We need the main member of a horizontal boom that swings on a column. Measure along it from the swing axis. A round flange of 360 mm is fixed under it at 0, and a 216 mm square plate under it at 1,524 mm, where an elbow with a vertical axis hangs. A 5 mm plate is welded over each end.

At the elbow it carries 2.1 kN downward and 2.05 kN m that bends the tip down. The elbow's axis should tilt by no more than 0.15 degrees from the boom's own bending, or the arm below drifts.

On top it takes three hose clips with M3 screws at 800, 1,050 and 1,300 mm, 45 mm right of the middle as you look outward. On the right side goes an air filter: two M5 screws at 255 and 305 mm, 68 mm above mid-height. It is indoors and painted. Quantity: 20 a year.

Tilt at the elbow is the test, so the section should be deep and closed. I choose S355 box tube, 152 wide, 178 high and 5 mm thick, with a second moment of about 14.8 million mm⁴. Force and moment at the elbow tilt its end by about 1.8 mrad, or 0.1 degrees, and lower it by 1.6 mm. The root carries 2.1 × 1.524 + 2.05 = 5.25 kN m, or some 5.5 with the boom's own weight, which is about 33 MPa.

152 x 178 is not a stock size, so two channels are folded from 5 mm S355MC sheet, with a 5 mm inside radius. They are butt-welded through the full wall along the middle of both sides, where bending stresses them least, and the seams are ground flush. Then the tube is sawn. It starts 85 mm behind the swing axis and ends at 1,596 mm along the underside, which puts most of the elbow's plate under metal. The nose is cut at 45 degrees, so the top is 178 mm shorter and the tip loses weight where it counts most.

The 5 mm wall takes the M3 and M5 threads directly. There is a 6 mm vent in the underside at 280 mm.

CAD program (OpenSCAD, mm):

```openscad
// Boom tube.
// Along z from the swing axis, with y up.

$fn = 96;
eps = 0.01;

BOOM_W = 152;
BOOM_H = 178;
BOOM_WALL = 5;
BOOM_R = 10;
BOOM_UNDER = 3090;
BOOM_TAIL = 85;
BOOM_TIP = 1596;
BOOM_MITRE = 45;
FILTER_AT = 280;
FILTER_HIGH = 3205;
FILTER_BOLTS = [[-25, 42], [25, 42]];
BOOM_CLIPS = [800, 1050, 1300];
BOOM_CLIP_Y = -45;
BOOM_VENT = 6;
CLIP_STUD = 3;

BOOM_MIDDLE = BOOM_UNDER + BOOM_H / 2;

module rounded_rectangle(wide, high, radius) {
    offset(r = radius)
        square([wide - 2 * radius, high - 2 * radius], center = true);
}

module box_section(wide, high, wall, radius) {
    difference() {
        rounded_rectangle(wide, high, radius);
        rounded_rectangle(wide - 2 * wall, high - 2 * wall, radius - wall);
    }
}

// A drill down -z from the origin.
module drill(d, depth) {
    translate([0, 0, -depth - eps])
        cylinder(d = d, h = depth + 2 * eps);
}

module boom_tube() {
    difference() {
        translate([0, 0, -BOOM_TAIL])
            linear_extrude(BOOM_TAIL + BOOM_TIP + eps)
                box_section(BOOM_W, BOOM_H, BOOM_WALL, BOOM_R);

        // mitred tip
        translate([0, -BOOM_H / 2, BOOM_TIP])
            rotate([-BOOM_MITRE, 0, 0])
                translate([-BOOM_W / 2 - 1, -1, 0])
                    cube([BOOM_W + 2, 2 * BOOM_H, BOOM_H]);

        // hose clips, tapped
        for (z = BOOM_CLIPS)
            translate([BOOM_CLIP_Y, BOOM_H / 2, z])
                rotate([-90, 0, 0])
                    drill(CLIP_STUD, BOOM_WALL);

        // filter, M5
        for (p = FILTER_BOLTS)
            translate([-BOOM_W / 2, FILTER_HIGH + p[1] - BOOM_MIDDLE, FILTER_AT + p[0]])
                rotate([0, -90, 0])
                    drill(5, BOOM_WALL);

        // vent
        translate([0, -BOOM_H / 2, FILTER_AT])
            rotate([90, 0, 0])
                drill(BOOM_VENT, BOOM_WALL);
    }
}

boom_tube();
```
